This part encloses the tank and fan of a mobile fogger. Datum: robot axis at the floor; y ahead, mm.

1. Its foot, at 408 high, drops into an opening of 349.6 × 359.6 with 18.8 corners.
2. A flat frame, 298 × 272, is cemented under its top and rests on posts; the frame's top is at 747.
3. Inside, the tank is 300 wide up to 698 high, and a fan reaches y = −166.
4. The tank's lid, 208 × 214, centred on y = 19, lifts out upward. Plugs behind the tank, 676 high, are reached from above. A separate panel closes that opening.
5. Front: a level display, 16 × 112, at 631 high; a knob with a lamp 31 above it, at 488, on a panel 138 × 86.
6. Rear: a filter mat, 154 × 90, at 469 high, changed from outside.
7. Pushes of 50 N; daily wiping. 300 a year.

A deep box with rounded edges, 300 a year, points to vacuum forming in ABS. The walls are 3 mm after forming, so the sheet must start thicker. With 100 mm of free sheet all round the foot, 0.31 m² stretches to about 0.75 m², or 2.4 times, so an 8 mm sheet leaves 3.3 mm on average. The sheet is first blown into a bubble, since a draw of 342 mm would otherwise thin the corners badly.

The foot measures 348 × 358 mm, which leaves 0.8 mm all round in its seat. The walls lean in by only 1 degree, which leaves 9 mm between the rear wall and the fan for the filter. Cooling ABS grips a plug with so little draft, so the plug collapses to let go.

The upper edges at front and rear are rounded to 36 mm, the others to 18 mm.

All openings are routed afterwards. The top one is 280 mm wide. Its front edge lies at y = 130, 4 mm ahead of the lid, and it runs out over the rear edge down to 700 mm, so a hand reaches the plugs. The display has a slot of 18 × 122 mm. The knob's opening, 100 × 72 mm, leaves a land for its panel. The rear opening, 184 × 96 mm, lets the filter mat out.

The part in CadQuery (millimetres):

```python
"""Housing."""

import math
import cadquery as cq


def sin(degrees):
    return math.sin(math.radians(degrees))


def cos(degrees):
    return math.cos(math.radians(degrees))


def tan(degrees):
    return math.tan(math.radians(degrees))


WALL = 3
HOUSING_W, HOUSING_L, HOUSING_Z, HOUSING_TOP = 348, 358, 408, 750
HOUSING_DRAFT = 1
BROW_R = 36
EDGE_R = 18
WINDOW_Z = 631
WINDOW_W = 18
WINDOW_H = 122
CONTROL_Z = 488
CONTROL_CUT = (100, 72)
VENT_Z = 427
VENT_PITCH = 6
VENT_ROWS = 15
GRILLE_Z = VENT_Z + VENT_ROWS // 2 * VENT_PITCH
GRILLE = (184, 96)
TOP_W = 280
TOP_FRONT = 130
TOP_REAR_Z = 700
TOP_CORNER = 18
ROUTER_R = 6


def wall_y(z):
    """How far the front and rear faces of the housing stand from the middle at a height."""
    return HOUSING_L / 2 - (z - HOUSING_Z) * tan(HOUSING_DRAFT)


def on_wall(side, z):
    """A place on the housing's front (1) or rear (-1) face."""
    return cq.Plane(
        origin=(0, side * wall_y(z), z),
        xDir=(-side, 0, 0),
        normal=(0, side * cos(HOUSING_DRAFT), sin(HOUSING_DRAFT)),
    )


def rounded(width, height, radius):
    return cq.Sketch().rect(width, height).vertices().fillet(radius)


def housing_body(inset=0, bottom=HOUSING_Z):
    y = wall_y(bottom) - inset
    x = y + (HOUSING_W - HOUSING_L) / 2
    return (
        cq.Workplane("XY", origin=(0, 0, bottom))
        .rect(2 * x, 2 * y)
        .extrude(HOUSING_TOP - inset - bottom, taper=HOUSING_DRAFT)
        .faces(">Z")
        .edges("|X")
        .fillet(BROW_R - inset)
        .edges()
        .filter(lambda edge: abs(edge.Center().x) > HOUSING_W / 4 and edge.Center().z > bottom + 1)
        .fillet(EDGE_R - inset)
    )


CONTROL_FACE, WINDOW_FACE, GRILLE_FACE = on_wall(1, CONTROL_Z), on_wall(1, WINDOW_Z), on_wall(-1, GRILLE_Z)

outside, inside = housing_body(), housing_body(WALL, HOUSING_Z - 10)

# the top panel's opening runs out over the rear brow
top_opening = (
    cq.Workplane("XY", origin=(0, TOP_FRONT - HOUSING_L / 2, TOP_REAR_Z))
    .placeSketch(rounded(TOP_W, HOUSING_L, TOP_CORNER))
    .extrude(HOUSING_TOP)
)
window = cq.Workplane(WINDOW_FACE).slot2D(WINDOW_H, WINDOW_W, 90).extrude(2 * WALL, both=True)
control = cq.Workplane(CONTROL_FACE).placeSketch(rounded(*CONTROL_CUT, ROUTER_R)).extrude(2 * WALL, both=True)
grille = cq.Workplane(GRILLE_FACE).placeSketch(rounded(*GRILLE, ROUTER_R)).extrude(2 * WALL, both=True)

result = outside.cut(inside).cut(top_opening).cut(window).cut(control).cut(grille)
```
